Datum: the plane of the motor and gear-pin axes, over the axle's middle; x forward, y left, z up, mm.

- Closes a toy mouse's gearbox and holds its contents down. There are two trains; the second is the first turned 180° about z.
- Chassis walls: tops at z 0, 24.4 x 19.8 outside; the side walls are 1 thick, the front and rear ones 0.9.
- Motor: 6 dia, axis x 8.18, y -7.4 to 4.6, pressed by a 1 mm foam pad squeezed to 0.65. Its leads go out through the side wall behind it, at z 0.
- Gear pin: 1 dia, x 2.73, in forks open at the top. Its gear is 8.8 dia, at y 6.3 to 7.8, and carries a 3.2 dia pinion that goes out through the side wall to y 10.3.
- Axle: top at x 0, z -4.22.
- Chassis bosses: tops z 3.1 at (2.73, -1.2) and (-2.73, 1.2), for 1.7 mm screws.
- Circuit board to carry: underside z 5.98, 0.8 thick, 1.5 holes at (10.2, 6.7) and (-6.6, -6.7).
- Switch to hold down: top z -3.82, centre x -14.25, 8.6 long in y.
- 200,000 a year.

Everything here is held from above, so one ABS moulding can do it all. It parts on the shaft plane and pulls straight up.

- The roof is 1.15 mm thick and sits on the bosses at z 3.1, just over the motors.
- The gears stand higher, so each gets a round hood of 4.75 mm inside radius, 0.35 mm clear of the teeth. The hood's top is at z 5.90, 0.08 mm under the board.
- Recesses over the motors leave the foam its 0.65 mm.
- Ribs close the pin forks, and a longer rib reaches down to the axle.
- Two fingers outside the rear wall hold the switch.
- One boss takes a screw and the other a peg. Two spigots enter corners of the chassis walls, so a single screw is enough.
- Two posts with 1.35 mm pegs carry the board.

The part in FreeCAD (millimetres):

```python
"""Gearbox cover. Here z = 0 is the floor under the wheels, 11.72 below the brief's datum."""

import math
import FreeCAD as App
import Part
from FreeCAD import Vector

DRAFT = 0.7
RIB = 1.0
LEAD_IN = 0.3  # on pegs and spigots
PILOT_D = 1.35
CLEAR_D = 1.9
BOSS_D = 3.4
PIN_D = 1.0
SEAT_D = 0.98
PEG_D = 1.4
POST_D = 3.0
BOARD_T = 0.8
WHEEL_D = 14
AXLE_Z = WHEEL_D / 2
MODULE = 0.3
PINION_TEETH = 8
GEAR_TEETH = 28
PINION_TIP_D = 3.2
GEAR_TIP_D = 8.8
CENTRES = MODULE * (PINION_TEETH + GEAR_TEETH) / 2 + 0.05
TRAIN_ANGLE = 60  # of the gear pin, seen from the axle
PIN_X = CENTRES * math.cos(math.radians(TRAIN_ANGLE))
SPLIT = AXLE_Z + CENTRES * math.sin(math.radians(TRAIN_ANGLE))  # the gearbox parts on the pins' and motors' axes
MOTOR_X = PIN_X + CENTRES
MOTOR_D = 6
MOTOR_L = 12
SHAFT_D = 0.8
CRADLE_D = 6.05
PAD, PAD_Y, PAD_SQUEEZE = (4, 5, 1), -1.5, 0.35  # foam in the cover presses each motor into its cradles
PIN_Y = 1.5
PIN_HEAD_H = 0.8
INNER_RIB_Y, MOTOR_FACE_Y, BEARING_WALL_T = 1.65, 4.6, 1.1
END_PLAY = 0.2
AXLE_POST_TOP = AXLE_Z + PIN_D / 2
BOX_X, BOX_Y = MOTOR_X + CRADLE_D / 2 + RIB, 9.9
COVER_CEILING = SPLIT + MOTOR_D / 2 + 0.1
COVER_T = 1.15
COVER_TOP = COVER_CEILING + COVER_T
HOOD_R = GEAR_TIP_D / 2 + 0.35
COVER_SCREW_AT = (PIN_X, PIN_Y - PIN_HEAD_H - 0.15 - BOSS_D / 2 - 0.05)
FORK_W = 3.2
SWITCH_X = -14.25
SWITCH_Z = 4.4
SWITCH_BODY = (3.6, 8.6, 3.5)
MOUSE_BOARD_Z = 17.7
MOUSE_PEGS = [(10.2, 6.7), (-6.6, -6.7)]


def slope(height, angle=DRAFT):
    return abs(height) * math.tan(math.radians(angle))


def rib(x0, x1, y0, y1, root, end, tip=0):
    """A drafted rib or pocket: its sizes hold at its free end, and it widens toward its root. tip chamfers that end."""
    levels = [(root, slope(end - root)), (end - math.copysign(tip, end - root), 0), (end, -tip)][:3 if tip else 2]
    x, y = abs(x1 - x0) / 2, abs(y1 - y0) / 2
    pieces = []
    for pair in zip(levels, levels[1:]):
        (low, a), (high, b) = sorted(pair)
        # a wedge tapers along its own y, which is stood up along z
        wedge = Part.makeWedge(-x - a, low, -y - a, -y - b, -x - b, x + a, high, y + a, y + b, x + b)
        wedge.Placement = App.Placement(Vector((x0 + x1) / 2, (y0 + y1) / 2, 0), App.Rotation(Vector(1, 0, 0), 90))
        pieces.append(wedge)
    return pieces[0].fuse(pieces[1:]) if tip else pieces[0]


def boss(places, d, root, end, tip=0):
    """Drafted round bosses or cored holes, d across at the free end. tip chamfers that end."""
    way, wide = math.copysign(1, end - root), d / 2 + slope(end - root)
    axis = Vector(0, 0, way)
    one = Part.makeCone(wide, d / 2, abs(end - root) - tip, Vector(0, 0, root), axis)
    if tip:
        one = one.fuse(Part.makeCone(d / 2, d / 2 - tip, tip, Vector(0, 0, end - way * tip), axis))
    return [one.translated(Vector(x, y, 0)) for x, y in places]


def across(x, z, d, y0, y1):
    """A seat or bore along y."""
    return Part.makeCylinder(d / 2, y1 - y0, Vector(x, y0, z), Vector(0, 1, 0))


def arch(x, z, radius, y0, y1, foot):
    """A round-topped vault about the y direction, drafted down to its foot."""
    wide, long = slope(z - foot), slope(z + radius - foot)
    y = y1 + long
    left, right = Vector(x - radius, y, z), Vector(x + radius, y, z)
    sides = Part.makePolygon([left, Vector(x - radius - wide, y, foot), Vector(x + radius + wide, y, foot), right])
    top = Part.Arc(right, Vector(x, y, z + radius), left).toShape()
    vault = Part.Face(Part.Wire(sides.Edges + [top])).extrude(Vector(0, -(y1 - y0 + 2 * long), 0))
    return vault.common(rib(x - radius - 1, x + radius + 1, y0 + slope(radius + 1), y1 - slope(radius + 1), foot, z + radius + 1))


def half_turn(shape):
    return shape.rotated(Vector(0, 0, 0), Vector(0, 0, 1), 180)


BEARING_WALL = (MOTOR_FACE_Y + 0.05, MOTOR_FACE_Y + 0.05 + BEARING_WALL_T)
INNER_RIB = (INNER_RIB_Y, INNER_RIB_Y + RIB)
TAIL_Y = MOTOR_FACE_Y - MOTOR_L
PAD_Z = SPLIT + MOTOR_D / 2 - PAD_SQUEEZE


def motor_seats():
    """Half of each lies in the chassis and half in the cover."""
    return [
        across(MOTOR_X, SPLIT, CRADLE_D, TAIL_Y - END_PLAY, MOTOR_FACE_Y + 0.05),
        across(MOTOR_X, SPLIT, SHAFT_D + 1, MOTOR_FACE_Y, BEARING_WALL[1] + 0.5),
        across(MOTOR_X, SPLIT, 2.4, -BOX_Y - 0.5, TAIL_Y),  # the motor's leads
    ]


def round_pad(grow, root, end):
    """The motor pad's recess, or the hump over it."""
    x, y = PAD[0] / 2 + grow, PAD[1] / 2 + grow
    return rib(MOTOR_X - x, MOTOR_X + x, PAD_Y - y, PAD_Y + y, root, end)


def cover_half_room():
    """The hollow of the cover over one train, with the ribs that hold pin and motor left standing."""
    room = rib(SEAT_D / 2 - 0.05, BOX_X - RIB, -BOX_Y + COVER_T, BOX_Y - COVER_T, SPLIT, COVER_CEILING)
    room = room.fuse(rib(-SEAT_D, SEAT_D, BEARING_WALL[1], BOX_Y - COVER_T, SPLIT, COVER_CEILING)).removeSplitter()
    room = room.cut([
        rib(0, BOX_X, *BEARING_WALL, COVER_CEILING, SPLIT),
        rib(0, BOX_X, -BEARING_WALL[1], -BEARING_WALL[0], COVER_CEILING, SPLIT),
        rib(0, BOX_X, *INNER_RIB, COVER_CEILING, SPLIT),
    ])
    room = room.fuse([
        arch(PIN_X, SPLIT + 0.05, HOOD_R, BEARING_WALL[1] + 0.05, BOX_Y - COVER_T, SPLIT),
        rib(PIN_X - FORK_W / 2 - 0.2, PIN_X + FORK_W / 2 + 0.2, PIN_Y, BEARING_WALL[1] + 0.5, SPLIT, SPLIT + PIN_D / 2),  # the ribs close the forks and bear on the pin
        across(PIN_X, SPLIT, PINION_TIP_D + 0.7, BEARING_WALL[1] + 0.5, BOX_Y + 1),
        *motor_seats(),
        round_pad(0.2, COVER_CEILING - 0.1, PAD_Z + PAD[2]),
    ])
    return room.removeSplitter()


# over the compound gear and the motor pad
humps = arch(PIN_X, SPLIT + 0.05, HOOD_R + COVER_T - 0.05, BEARING_WALL[0], BOX_Y, SPLIT)
humps = humps.fuse(round_pad(COVER_T + 0.2, COVER_CEILING, PAD_Z + PAD[2] + COVER_T))
room = cover_half_room()

cover = rib(-BOX_X, BOX_X, -BOX_Y, BOX_Y, SPLIT, COVER_TOP)
cover = cover.fuse([humps, half_turn(humps)]).removeSplitter()
cover = cover.cut(room).cut(half_turn(room)).removeSplitter()

additions = [rib(-PIN_D / 2 + 0.05, PIN_D / 2 - 0.05, -BEARING_WALL[1], BEARING_WALL[1], COVER_CEILING, AXLE_POST_TOP)]  # keeps the axle down
for side in (1, -1):  # spigots that enter two corners of the chassis's walls
    x, y = BOX_X - RIB, BOX_Y - RIB - 0.1
    additions.append(rib(side * (x - RIB), side * x, side * (y - RIB), side * y, COVER_CEILING, SPLIT - 1.5, tip=LEAD_IN))
for side in (1, -1):  # fingers on the switch
    y = side * (SWITCH_BODY[1] / 2 - 0.7)
    additions.append(rib(SWITCH_X - 0.6, -BOX_X - 0.2, y - RIB / 2, y + RIB / 2, SPLIT, SWITCH_Z + SWITCH_BODY[2]))
    additions.append(rib(SWITCH_X - 0.7, -BOX_X + 0.3, y - RIB / 2 - 0.1, y + RIB / 2 + 0.1, SPLIT, SPLIT + 2.5))
cover = cover.fuse(additions).removeSplitter()

cover = cover.cut(boss([COVER_SCREW_AT], CLEAR_D, COVER_CEILING, COVER_TOP))
cover = cover.fuse(boss([(-COVER_SCREW_AT[0], -COVER_SCREW_AT[1])], PILOT_D - 0.15, COVER_CEILING, COVER_CEILING - 2, tip=LEAD_IN))
cover = cover.fuse(boss(MOUSE_PEGS, POST_D - 0.2, COVER_TOP, MOUSE_BOARD_Z))
cover = cover.fuse(boss(MOUSE_PEGS, PEG_D - 0.05, MOUSE_BOARD_Z, MOUSE_BOARD_Z + BOARD_T + 1.2, tip=LEAD_IN))

result = cover.removeSplitter()
Part.show(result)
```
